Rain, dust and sun must be kept off the electronics of a cargo drone by this upper cover, while its satellite and radio receivers work underneath. Take the crossing point of the six arms as datum, with the nose toward -y. The cover meets a belly shell near z = 0 along a rim about 430 mm long and 280 mm wide, with a 3 mm foam strip squeezed to 2 mm between them. Six rubber collars, 46 mm across and 60 degrees apart, the first toward +x, pass through that seam at z = 0. M3 screws come up through the shell at (±22, -188), (±116, -92), (±120, 98) and (±46, 192), in wells whose flat tops at z = 0 carry the cover's bosses and so set the 2 mm. Inside, a 54 mm compass puck at y = -120 reaches z = 60, and a 54 x 72 mm flight controller at the centre reaches z = 62. It carries only wind and rotor wash. The yearly need is 300.

The receivers rule out metal, and the sun rules out most cheap plastics, so this is ASA. Thermoforming would need a cheaper tool, but the eight screw bosses would have to be bonded in. I injection mould it with a 2.5 mm wall and bosses in one piece.

Everything draws straight down. The side walls have 2 degrees of draft, and the collars' notches are half circles open to the rim, so the mould needs no slides. The notches are cut 0.5 mm tight all round to squeeze the rubber.

The bosses start 8 mm across and widen toward the roof. They are cored, and each takes a heat-set M3 insert 6 mm long, because the cover comes off for service.

The crown peaks at 86.5 mm, 80 mm ahead of the centre, so that the nose climbs steeply enough to clear the compass. From there it falls to the tail and is cambered, so water runs off.

The part in FreeCAD (millimetres):

```python
"""Canopy."""

import math
import FreeCAD as App
import Part
from FreeCAD import Vector

WALL = 2.5
DRAFT = 2
SEAM = 2
PLAN = [(0, -216, 9, 0, -129, 25), (12, -216, 9, 8, -128, 25), (25, -215, 9, 16, -126, 25), (40, -209, 11, 23, -122, 25), (48, -193, 17, 29, -118, 26),
        (56, -179, 26, 34, -114, 28), (70, -165, 35, 39, -109, 31), (102, -133, 38, 45, -103, 34), (116, -119, 29, 50, -96, 34), (128, -107, 24, 54, -90, 33),
        (140, -100, 22, 58, -83, 32), (141, -87, 26, 61, -75, 32), (128, -72, 45, 66, -62, 35), (119, -46, 55, 73, -40, 37), (120, -16, 55, 80, -14, 37),
        (120, 16, 55, 86, 16, 37), (119, 46, 53, 91, 44, 37), (128, 70, 43, 96, 68, 36), (141, 87, 36, 99, 88, 34), (140, 112, 36, 102, 110, 34),
        (129, 136, 42, 104, 128, 36), (113, 152, 43, 95, 141, 37), (81, 184, 43, 66, 169, 38), (67, 198, 42, 54, 181, 39), (53, 212, 41, 42, 190, 40),
        (33, 215, 41, 28, 192, 40), (16, 215, 41, 14, 192, 40), (0, 215, 41, 0, 192, 40)]
CROWN = [(-140, 72), (-110, 84), (-80, 86.5), (-50, 84), (-20, 79), (30, 71), (90, 63), (140, 57), (190, 49), (220, 42)]  # y, z along the middle
CROWN_R, FLANK_BULGE = 500, 0.08  # camber across the crown; swell of the flank over its rise
SHOULDER_R = 9
CREASE_R = 3
COLLARS = {0: (120, 0), 60: (194, -1), 120: (194, 1), 180: (120, 0), 240: (172, -1), 300: (172, 1)}
COLLAR_D = 46
COLLAR_SQUEEZE = 0.5
SHELL_SCREWS = [(s * x, y) for x, y in ((22, -188), (116, -92), (120, 98), (46, 192)) for s in (1, -1)]
BOSS_D = 8
BOSS_DRAFT = 0.7
INSERT_D, INSERT_L = 4, 6  # heat-set insert M3


def turned(x, y, angle):
    return App.Rotation(Vector(0, 0, 1), angle).multVec(Vector(x, y, 0))


def drafted(x, y, z0, z1, d, draft=BOSS_DRAFT):
    """A boss or core pin, d across at z0, that widens toward z1, or narrows if the draft is negative."""
    height = abs(z1 - z0)
    return Part.makeCone(d / 2, d / 2 + height * math.tan(math.radians(draft)), height, Vector(x, y, z0), Vector(0, 0, z1 - z0))


def half_ring(half):
    """The smooth curve from nose to tail that these control points draw; it ends square to the middle."""
    ends = [[Vector(0, (2 * a.y + b.y) / 3, (2 * a.z + b.z) / 3), (a * 2 + b) * (1 / 3)] for a, b in (half[:2], half[:-3:-1])]
    poles = [*ends[0], *half[1:-1], *ends[1][::-1]]
    curve = Part.BSplineCurve()
    curve.buildFromPolesMultsKnots(poles, [4] + [1] * (len(half) - 2) + [4], [float(k) for k in range(len(half))], False, 3)
    return curve.toShape()


def ring(half):
    edge = half_ring(half)
    return Part.Wire([edge, edge.mirror(Vector(0, 0, 0), Vector(1, 0, 0))])


def rim(inset, z):
    points = [Vector(row[0], row[1], z) for row in PLAN]
    around = [Vector(-points[1].x, points[1].y, z), *points, Vector(-points[-2].x, points[-2].y, z)]
    normals = [Vector(a.y - b.y, b.x - a.x, 0).normalize() for a, b in zip(around, around[1:])]
    return [p + (m + n) * (inset / (1 + m.dot(n))) for p, m, n in zip(points, normals, normals[1:])]


crown_curve = Part.BSplineCurve()
crown_curve.interpolate([Vector(0, y, z) for y, z in CROWN])
spine = crown_curve.toShape().discretize(201)


def on_crown(x, y, wall):
    a, b = next((a, b) for a, b in zip(spine, spine[1:]) if b.y >= y)
    return Vector(x, y, a.z + (b.z - a.z) * (y - a.y) / (b.y - a.y) - x * x / (2 * CROWN_R) - wall)


def toward(a, b, distance):
    span = b - a
    return a + span * (min(distance, 0.7 * span.Length) / span.Length)


def blend(a, corner, b):
    return [a * (1 - t) ** 2 + corner * (2 * t * (1 - t)) + b * (t * t) for t in (0, 0.25, 0.5, 0.75, 1)]


def skinned(meridians):
    """A solid from bands lofted round the body; each meridian lists its points band by band."""
    bands = [list(zip(*band)) for band in zip(*meridians)]
    faces = [Part.makeLoft([Part.Wire([half_ring(points)]) for points in band], False, False, False, 8).Faces[0] for band in bands]
    mirrored = [face.mirror(Vector(0, 0, 0), Vector(1, 0, 0)) for face in faces]
    skin = Part.makeCompound([Part.Face(ring(bands[0][0])), *faces, *mirrored, Part.Face(ring(bands[-1][-1]))])
    skin.sewShape()
    solid = Part.Solid(skin.Shells[0])
    if not solid.isValid():
        solid.fix(1e-6, 1e-6, 1e-3)
    return solid


def canopy_form(wall=0.0, foot=SEAM / 2):
    """Side wall, shoulder, flank, crease and crown; with a wall, the room inside."""
    meridians, lean = [], math.tan(math.radians(DRAFT))
    middle, slope = on_crown(0, 60, wall), (on_crown(0, 65, 0).z - on_crown(0, 55, 0).z) / 10
    for k, (x, y, high, crease_x, crease_y, _) in enumerate(PLAN):
        pitch = math.atan2(on_crown(crease_x, crease_y, 0).z - high, math.hypot(x - crease_x, y - crease_y))
        base = rim(wall + foot * lean, foot)[k]
        shoulder = rim(wall + high * lean, high - wall * (1 - math.sin(pitch)) / math.cos(pitch))[k]
        inner = toward(Vector(crease_x, crease_y, 0), Vector(0, 0, 0), wall * math.tan(pitch / 2))
        crease = on_crown(inner.x, inner.y, wall)
        swell = (shoulder + crease) * 0.5 + Vector(0, 0, 2 * FLANK_BULGE * (crease.z - shoulder.z))
        edge = toward(crease, middle, CREASE_R)
        crown = []
        for i in range(9):
            p = edge + (middle - edge) * (i / 8.3)
            crown.append(on_crown(p.x, p.y, wall))
        crown[-1] = Vector(crown[-1].x, crown[-1].y, middle.z + slope * (crown[-1].y - middle.y))
        a, b, c = toward(shoulder, base, SHOULDER_R - 0.6 * wall), toward(shoulder, swell, SHOULDER_R - 0.6 * wall), toward(crease, swell, CREASE_R)
        meridians.append([[base, a], blend(a, shoulder, b), blend(b, swell, c), blend(c, crease, crown[0]), crown])
    return skinned(meridians)


def arm_notches(reach=30):
    return [Part.makeCylinder(COLLAR_D / 2 - COLLAR_SQUEEZE, reach + 14, turned(r - 14, 0, a), turned(1, 0, a)) for a, (r, _) in COLLARS.items()]


def canopy_bosses():
    """Cored bosses for the inserts, which end inside the canopy's wall."""
    bosses = []
    room = canopy_form(WALL / 2, -2)
    for x, y in SHELL_SCREWS:
        boss = drafted(x, y, 0, 70, BOSS_D)
        boss = boss.cut(drafted(x, y, INSERT_L, 70, INSERT_D - 0.2, -BOSS_DRAFT))
        boss = boss.cut(Part.makeCylinder(INSERT_D / 2, INSERT_L, Vector(x, y, 0)))
        bosses.append(boss.common(room).Solids[0])
    return bosses


canopy = canopy_form()
canopy = canopy.cut(canopy_form(WALL, -1))
canopy = canopy.cut(arm_notches())
canopy = canopy.fuse(canopy_bosses()).removeSplitter()

result = canopy
Part.show(result)
```
